If an 18 mm hoist rope goes slack it can jump its groove, so a 30 mm square bar, 780 mm long, runs 4 mm off the ropes of each drum. This piece holds that bar from behind, at the height of the drum's axis, 587 mm above the deck. Measured from the axis, the bar's back is at 293 mm; rope clamps pass at up to 287 mm on either side of the bar. Below lies a deck opening 1,100 mm long, centred on the drum, and feet rest on 100 x 100 x 8 mm plates. A slack rope may push with 500 N, and its groove is 7.5 mm deep. Sixty a year.

The support has to span the opening and leave the ropes a free way down, so I make a low hoop of S235 tube, 48 mm with a 5 mm wall. Its legs stand 1,220 mm apart, which puts the foot plates 10 mm outside the opening.

The hoop is 579 mm high to the middle of its top run, 603 mm overall. On its plates the top run lies level with the drum's axis, and the bar is welded straight to it. The tube's inner face is then at 293 mm, and the rope clamps pass it with about 6 mm to spare.

A drum's two ropes end in one socket and go slack together, so each leg may take 500 N. Legs of 34 mm tube with a 4 mm wall would lean 3.6 mm, and their top run would bend 0.9 mm. Even on a rigid deck the gap to the ropes would grow from 4 to 8.5 mm, and a rope is out of its groove once it lifts 7.5 mm. With the 48 mm tube the legs lean 1 mm and the top run bends only about 0.4 mm, as the welded bar stiffens it, which makes a gap of 5.4 mm. But each leg also tilts the 6 mm deck beside the opening: 500 N at 587 mm make 294 N m, which by a rough plate sum turns the foot by 0.8 degrees and moves the bar another 8 mm. On the bare deck the gap would be about 13 mm, and the guard would miss its purpose by some 6 mm. So I ask the trolley deck's designer for an 80 x 10 mm flat welded on edge beneath it on both sides of the opening, under the feet and from cross beam to cross beam. With these flats the tilt's share stays under 1 mm and the gap below 6.5 mm; without them the guard must not be relied on. Stress stays near 45 MPa. Two bends of 130 mm radius shape it from one length.

CAD program (FreeCAD, mm):

```python
"""Rope guard. It straddles the rope hatch, clear of the rope clamps. z = 0 is the top of its foot plates, 8 mm above the deck."""

import math

import FreeCAD as App
import Part
from FreeCAD import Vector

FOOT_PLATE = (100, 100, 8)  # under posts and hoops
HOOP_D = 48  # stiff enough for both ropes of a drum at once
HOOP_WALL = 5
HOOP_R = 130
FRAME_Z = (30, 694)
FRAME_DECK_T = 6
DECK_TOP = FRAME_Z[1] + FRAME_DECK_T
ROPE_HATCH = (1750, 1100)
ROPE_GUARD_W = ROPE_HATCH[1] + 120
SHELF = (1000, 450, 30)
REDUCER_H = 560
SHIM_T = 3
AXIS_Z = FRAME_Z[1] + SHELF[2] + SHIM_T + REDUCER_H
width = ROPE_GUARD_W
height = AXIS_Z - DECK_TOP - FOOT_PLATE[2]

x = width / 2
bend_x = x - HOOP_R
bend_z = height - HOOP_R
d = HOOP_R * math.sqrt(0.5)

path = Part.Wire([
    Part.LineSegment(Vector(-x, 0, 0), Vector(-x, 0, bend_z)).toShape(),
    Part.Arc(Vector(-x, 0, bend_z), Vector(-bend_x - d, 0, bend_z + d), Vector(-bend_x, 0, height)).toShape(),
    Part.LineSegment(Vector(-bend_x, 0, height), Vector(bend_x, 0, height)).toShape(),
    Part.Arc(Vector(bend_x, 0, height), Vector(bend_x + d, 0, bend_z + d), Vector(x, 0, bend_z)).toShape(),
    Part.LineSegment(Vector(x, 0, bend_z), Vector(x, 0, 0)).toShape(),
])


def sweep_circle(radius):
    profile = Part.Wire([Part.makeCircle(radius, Vector(-x, 0, 0))])
    return path.makePipeShell([profile], True, False)


result = sweep_circle(HOOP_D / 2).cut(sweep_circle(HOOP_D / 2 - HOOP_WALL))
Part.show(result)
```
